Four wheels guide a gate carriage up and down inside a flat 304L vacuum case and carry the sealing force into its rear wall. The front and rear walls are 17 mm apart. Each wheel turns on a bronze journal, 3.96 mm in diameter and 2.4 mm long, that stands out from the carriage's flank; beyond it is a retaining head 6 mm across and 0.8 mm thick. The case's side wall is 3.75 mm from that flank. A wheel carries up to about 140 N when the valve is shut and must roll on one wall without rubbing the other. There is no grease, the vacuum is ultra-high, and the bake reaches 200 °C. With four per valve we make 1,600 a year.

At 16.8 mm the wheel leaves 0.2 mm between the walls, so it touches only the one it is pressed against. It is turned from 17-4PH, which is harder than the bronze journal; the cheap journal wears first, and the two metals run together without grease.

The wheel is 2.8 mm wide to spread the load on the soft wall; between its chamfers, the tread bears on 2.4 mm. With a plain wheel 2.8 mm wide, the journal would have to be 3 mm long and its head would reach 3.8 mm, into the side wall. I therefore sink the head in a recess, 6.5 mm across and 0.6 mm deep. The remaining 2.2 mm web runs on the 2.4 mm journal with 0.2 mm of end play.

The bore is 4 mm. Edges have 0.2 mm chamfers so that they don't scrape the wall and shed particles.

The model, in CadQuery:

```python
"""Wheel."""

import cadquery as cq

WHEEL_D = 16.8
WHEEL_T = 2.8
WHEEL_RECESS_D = 6.5
WHEEL_RECESS = 0.6
SMALL_EDGE = 0.2
PIN = 4
diameter = WHEEL_D

wheel = (
    cq.Workplane("XY")
    .circle(diameter / 2)
    .extrude(WHEEL_T)
    .edges("%CIRCLE")
    .chamfer(SMALL_EDGE)
    .faces(">Z")
    .workplane(origin=(0, 0, 0))
    .cboreHole(PIN, WHEEL_RECESS_D, WHEEL_RECESS)
)

result = wheel
```
